Operators read a monitor through the glazed front door of a computer cabinet. Sizes are from the middle of the door opening, its lower edge and the cabinet's front face.

- Opening: 520 mm wide, 1,423.5 mm high. The door stands on a 1.6 mm washer.
- Pivots: 6 mm pins at top and bottom, 249.5 mm to the right and 8 mm behind the front. The post's edge is at 260 mm. The door swings 110°.
- Glass: 370 × 1,292 × 5 mm, about 6 kg, fitted from inside with a sponge gasket.
- Handle lock: its body is 20 × 100 mm and its plate 26 × 116 mm; its centre is 227 mm to the left and 977 mm above the hall floor. The opening's lower edge is 111.5 mm above that floor.
- The computers' handles begin 27 mm behind the front.
- Door stops: one at the top and one at the bottom of the opening, 200 mm to the left. The shut door's rim meets them 15 mm behind the front.
- Indoor use, 20 a year.

A tray of 1.2 mm DC01, 512 × 1,420 mm, leaves 4 mm at each side of the opening and about 2 mm at the top.

The hinge side has the tightest fit. The door's edge is 6.5 mm from the pivot and its face 8 mm, so the bent corner, 2.4 mm in outer radius, swings within 9.3 mm of the pivot. The post is 10.5 mm away. A door 2 mm wider on that side would rub.

The rim is 15 mm deep. It stiffens the frame round the glass, holds the 6.3 mm pivot holes and stays clear of the computers' handles.

The window is 348 × 1,270 mm, so the glass overlaps it by 11 mm all round. That leaves borders 82 mm wide at the sides, enough for the lock's 20.4 × 100.4 mm cut-out. Window and cut-out are made by laser in the same blank, before folding.

The part in CadQuery (millimetres):

```python
"""Door. The origin is the middle of its front face, 711.6 mm above the opening's lower edge; y runs up and z into the cabinet."""

import cadquery as cq

CAB_T = 1.5
PANEL_T = 1.2
CASTOR_H = 70
CASTOR_CHANNEL = (70, 40, 3)
FLOOR_Z = CASTOR_H + CASTOR_CHANNEL[1] + CAB_T
DOOR, DOOR_WASHER, WINDOW = (512, 1420, 15), 1.6, (348, 1270)
DOOR_Z = FLOOR_Z + DOOR_WASHER + DOOR[1] / 2
PIVOT = (249.5, 8)
PIVOT_D = 6
LATCH_AT = (-227, 977)
LATCH_CUT = (20, 100)


def fold(reach, length, leg, t, spread=0):
    """Folds a leg up from a sheet's edge at x = reach, at an inner radius of one thickness."""
    bend = (
        cq.Workplane("YZ", origin=(reach, 0, t / 2))
        .rect(length, t)
        .revolve(90, (0, 1.5 * t), (-1, 1.5 * t))
    )
    wall = (
        cq.Workplane("XY")
        .box(t, length + 2 * spread, leg, centered=(False, True, False))
        .translate((reach + t, 0, 2 * t))
    )
    return bend.union(wall)


def pan(length, width, t, height):
    """A sheet on z = 0 with walls of this outer height on all four sides."""
    flat = length - 4 * t, width - 4 * t
    body = cq.Workplane("XY").box(*flat, t, centered=(True, True, False))
    for angle in (0, 90, 180, 270):
        across, along = flat if angle % 180 == 0 else flat[::-1]
        side = fold(across / 2, along, height - 2 * t, t, spread=t - 0.2)
        body = body.union(side.rotate((0, 0, 0), (0, 0, 1), angle))
    return body


# x runs to the left as seen from the front
window = cq.Workplane("XY").rect(*WINDOW).extrude(PANEL_T).edges("|Z").fillet(2)
latch = (
    cq.Workplane("XY")
    .center(-LATCH_AT[0], LATCH_AT[1] - DOOR_Z)
    .rect(LATCH_CUT[0] + 0.4, LATCH_CUT[1] + 0.4)
    .extrude(PANEL_T)
)
pivots = (
    cq.Workplane("XZ", origin=(-PIVOT[0], 0, PIVOT[1]))
    .circle((PIVOT_D + 0.3) / 2)
    .extrude(DOOR[1] / 2, both=True)
)

result = pan(*DOOR[:2], PANEL_T, DOOR[2]).cut(window).cut(latch).cut(pivots)
```
